Design the base of a short antenna mast on a delivery vehicle. The mast is a post of 18 mm diameter with an M8 thread in its lower end, 21 mm deep. The base stands on a flat 2 mm plate over a 3 mm sheet, and an M8 × 35 screw comes up through all of them into the post. Four screw heads on the plate leave a free circle of 99 mm diameter. Someone leaning on the antenna tips the mast with 13.5 N m. It is in plain view and out in the weather; 100 a year.

On its own end the 18 mm post would resist tipping over a lever of only 9 mm, and would press on the thin sheet with 1.5 kN. A round base of 88 mm diameter lifts that lever to 44 mm, so the sheet sees about 0.3 kN. The screw must still hold the post down on the base with up to 1.5 kN, which is little for M8. The base stays about 6 mm inside the ring of screw heads.

The base is 13 mm thick, so it does not flex between post and rim. With 5 mm of sheet below it, the 35 mm screw still has 17 mm of thread in the post, about two diameters, and does not reach the bottom of the hole.

I turn it from 6061 aluminium in two chuckings and coat it against the weather. The top 3 mm step in to 74 mm. A plain 9 mm hole passes the screw, since the thread is in the post.

The part in OpenSCAD (millimetres):

```openscad
// Antenna foot.

$fn = 192;

CLEAR_8 = 9;
LEAD_IN = 0.5;
GNSS_FOOT_D = 88;
GNSS_FOOT_H = 13;

flange_r = GNSS_FOOT_D / 2;
flange_h = GNSS_FOOT_H - 3;
boss_r = (GNSS_FOOT_D - 14) / 2;
bore_r = CLEAR_8 / 2;

// Outline of (radius, z), with a lead-in at each edge that stands out
rotate_extrude()
    polygon([
        // outside
        [flange_r - LEAD_IN, 0],
        [flange_r, LEAD_IN],
        [flange_r, flange_h - LEAD_IN],
        [flange_r - LEAD_IN, flange_h],
        [boss_r, flange_h],
        [boss_r, GNSS_FOOT_H - LEAD_IN],
        [boss_r - LEAD_IN, GNSS_FOOT_H],
        // bore
        [bore_r + LEAD_IN, GNSS_FOOT_H],
        [bore_r, GNSS_FOOT_H - LEAD_IN],
        [bore_r, LEAD_IN],
        [bore_r + LEAD_IN, 0]
    ]);
```
